A fan pod on a drone tilts by ±30°, and its supply leads tilt with it. This part holds the leads to the pod, so that they don't move where they enter the speed controller.

Requirements, from the flat metal face it stands on:
- The face is 20 mm wide, with two M3 screws 10 mm apart at one height.
- The leads run in a braided sleeve 17 mm in diameter. At the screws' height its axis is 22.9 mm out from the face; going up, it leans 9° toward the face.
- The controller lies over the part, 4 mm above the screws' centres. Nothing may stand higher.
- A bearing boss begins 21 mm below the screws and must stay free.
- Dry air; 48 pieces a year.

The sleeve passes at an angle, so its seat is a trough leaning 9°. Sintered PA12 gives that shape without tooling, and is kind to the braid.

A 3 mm plate, 20 x 10.5 mm, goes under the two screws through 3.4 mm holes. From it a floor 3 mm thick and 17 mm wide reaches out to the sleeve, and an upright web 3.6 mm thick stiffens it. Both are cut away to the sleeve's 8.5 mm radius, so the loom lies against a fitted seat.

A slot of 1.7 x 5.3 mm through the web takes a 4.8 mm cable tie, which draws the sleeve into the seat. The top ends 3.5 mm above the screws' centres, 0.5 mm under the limit. The underside lies 7 mm below them, well clear of the boss.

A flush top would leave no room for scatter. Sintering is good to about 0.3 mm and the screws have 0.2 mm of play in their holes, so a flush saddle could stand up to 0.5 mm into the controller. This one, at worst, just reaches it.

The model, in FreeCAD:

```python
"""Loom saddle. Goes under the metal face's two screws and reaches to the loom, which is tied to it: the leads don't move at the speed controller.
The origin is where the pod's tilt and fan axes cross: the metal face is at x = -117, the part reaches from it toward -x, and the screws are at z = 31."""

import FreeCAD as App
import Part
from FreeCAD import Vector

M3_CLEAR = 3.4
LEAD_IN = 0.5
FOOT_H = 4
TRAY_T = 2
TOP_T = 2
MAIN_T = 3
ROD_L = 140
TRAY_Z = FOOT_H
ROD_Z = TRAY_Z + TRAY_T
BODY_H = 36
MAIN_Z = ROD_Z + ROD_L
FLOOR_Z = MAIN_Z + MAIN_T
TOP_Z = FLOOR_Z + BODY_H
DECK_Z = TOP_Z + TOP_T
POD_R, POD_Z, CANT = 265, 211, 9  # where tilt and fan axes cross, from the drone's middle and the ground, and the pod's lean in degrees
SLEEVE_R = 122
SLEEVE_D = 17
SLEEVE_H = 39
LINK_W = 20
LINK_T = 3
LINK_SCREW_Y = 5
LINK_X = -114
SHELF_TOP = 35
SHELF_T = 8
LINK_SCREW_Z = SHELF_TOP - SHELF_T / 2
SADDLE_X, SADDLE_T, SADDLE_BOTTOM, SADDLE_WEB = LINK_X - LINK_T, 3, 24, 3.6
SADDLE_TOP = SHELF_TOP - 0.5  # room under the controller for sintering scatter and the screws' play
SLEEVE_TIE_H, SLEEVE_TIE_REACH = 33, 13
TIE_W = 4.8
TIE_T = 1.2
CANTED = App.Placement(Vector(POD_R, 0, POD_Z), App.Rotation(Vector(0, 1, 0), -CANT))
LINK_SPOTS = [(LINK_SCREW_Y, LINK_SCREW_Z), (-LINK_SCREW_Y, LINK_SCREW_Z)]
SLEEVE_FOOT = CANTED.inverse() * App.Placement(Vector(SLEEVE_R, 0, DECK_Z), App.Rotation())  # in the pod's own axes

reach = SADDLE_X - SLEEVE_FOOT.multVec(Vector(0, 0, SLEEVE_TIE_H)).x - SLEEVE_D / 4
plates = []
for l, w, h in ((SADDLE_T, LINK_W, SADDLE_TOP - SADDLE_BOTTOM), (reach, SLEEVE_D, SADDLE_T), (reach, SADDLE_WEB, SADDLE_TOP - SADDLE_BOTTOM)):
    plates.append(Part.makeBox(l, w, h, Vector(SADDLE_X - l, -w / 2, SADDLE_BOTTOM)))
saddle = plates[0].multiFuse(plates[1:]).removeSplitter()

sleeve = Part.makeCylinder(SLEEVE_D / 2, 2 * SLEEVE_H)
saddle = saddle.cut(sleeve.transformed(SLEEVE_FOOT.toMatrix()))

slot_h = TIE_W + LEAD_IN
tie = Part.makeBox(TIE_T + LEAD_IN, SLEEVE_D, slot_h, Vector(SLEEVE_TIE_REACH, -SLEEVE_D / 2, SLEEVE_TIE_H - slot_h / 2))
saddle = saddle.cut(tie.transformed(SLEEVE_FOOT.toMatrix()))

for y, z in LINK_SPOTS:
    saddle = saddle.cut(Part.makeCylinder(M3_CLEAR / 2, SADDLE_T, Vector(SADDLE_X - SADDLE_T, y, z), Vector(1, 0, 0)))

result = saddle.removeSplitter()
Part.show(result)
```
